The motor's cores, 2.5 to 10 mm², connect to the overload relay at this part, one for each of three phases. It also carries the phase's bimetal, which hangs from it and whose free end sets the trip point. Tightening the motor screw may therefore shift that end sideways by no more than 0.1 mm.

Datum: the middle of the bimetal's width, on the seat in the relay's moulded case.
- The bimetal is 8 mm wide. Its foot is spot welded flat against this part's underside.
- Seat: 15.15 mm between walls, from 4.3 mm inward to 9 mm outward. It is two ledges beside an open shaft 13.3 mm wide.
- Further out, a groove 12.4 mm wide continues at the same level, with solid case under it.
- M5 motor screw: 22.5 mm outward, with a saddle 10 mm long and lips 13.6 mm apart. Below it is a bore 7.2 mm across and 2.2 mm deep.
- The case ends 30.9 mm outward.

Current: 16 A steady, 115 A at starts. Plan for 60,000 a year.

A screw that gets tightened by hand sits on the same piece as a bimetal that must not move. The shape keeps the two apart.

The inner end widens to a head of 15.08 mm, which lies on both ledges with 0.035 mm play to each wall. However hard the motor screw is turned, the walls stop the head, and with it the bimetal right under it. A head that lies against one wall when the trip point is set has 15.15 − 15.08 = 0.07 mm to the other, within the 0.1 mm allowed. A plain 15 mm head would have 0.15 mm there, and could miss by 0.05 mm. A 3.4 mm hole, 13.5 mm outward, takes a fixing screw between head and terminal.

The rest is a 12 mm wide strip that ends 28.5 mm outward, beyond the saddle. It is 2 mm brass, stamped. A collar drawn 2 mm down gives the M5 screw 4 mm of thread, five turns, and fits the bore below.

At the fixing hole the current has (12 − 3.4) × 2 = 17.2 mm², so 16 A makes 0.9 A/mm².

The brass stays unplated, because a coating would disturb the spot weld to the bimetal.

The model, in FreeCAD:

```python
"""Load terminal. Its wide head lies on ledges between close walls, with the bimetal plumb under it: they limit the shift of the bimetal's end under the motor screw's torque to 0.07, from wall to wall."""

import FreeCAD as App
import Part
from FreeCAD import Vector

CLEAR = {3: 3.4, 3.5: 3.9, 4: 4.5, 5: 5.5, 6: 6.6}  # clearance holes
COLLAR_H = {(3, 1.2): 1.1, (4, 1.2): 1.3, (4, 2): 1.7, (5, 2): 2}  # drawn and tapped collars, by thread and sheet
CONTACT_T = 2
CONTACT_W = 12
SHAFT_Y = (-9, 10.5)
LOAD_HEAD_W = 15.08  # 0.07 less than its seat
LOAD_FIXING_Y = -13.5
LOAD_SCREW_Y = -22.5
BIMETAL_W = 8


def mirrored(right):
    """A whole outline from the corners of its right half."""
    return right + [(-x, *rest) for x, *rest in reversed(right) if x]


def slab(corners, z0, z1):
    """A plate through corners (x, y, radius)."""
    points = [Vector(x, y, z0) for x, y, r in corners]
    plate = Part.Face(Part.makePolygon(points + points[:1])).extrude(Vector(0, 0, z1 - z0))
    for x, y, r in corners:
        if r:
            middle = Vector(x, y, (z0 + z1) / 2)
            plate = plate.makeFillet(r, [e for e in plate.Edges if e.CenterOfMass.distanceToPoint(middle) < 1e-4])
    return plate


def pins(places, d, z0, z1):
    return [Part.makeCylinder(d / 2, z1 - z0, Vector(x, y, z0)) for x, y in places]


def holes(body, places, d, z0, z1):
    return body.cut(pins(places, d, z0, z1))


def tapped_collars(body, places, d, t, z=0):
    """Threads in collars drawn down from a sheet that lies on z."""
    body = body.fuse(pins(places, d + t, z - COLLAR_H[d, t], z)).removeSplitter()
    return holes(body, places, d, z - COLLAR_H[d, t], z + t)


LOAD_OUTLINE = mirrored([
    (CONTACT_W / 2, LOAD_SCREW_Y - 6, 1.5),
    (CONTACT_W / 2, SHAFT_Y[0] + 0.5, 0.5),
    (LOAD_HEAD_W / 2, SHAFT_Y[0] + 0.5, 0.8),
    (LOAD_HEAD_W / 2, BIMETAL_W / 2, 1),
])

terminal = slab(LOAD_OUTLINE, 0, CONTACT_T)
terminal = holes(terminal, [(0, LOAD_FIXING_Y)], CLEAR[3], 0, CONTACT_T)
terminal = tapped_collars(terminal, [(0, LOAD_SCREW_Y)], 5, CONTACT_T)

result = terminal.removeSplitter()
Part.show(result)
```
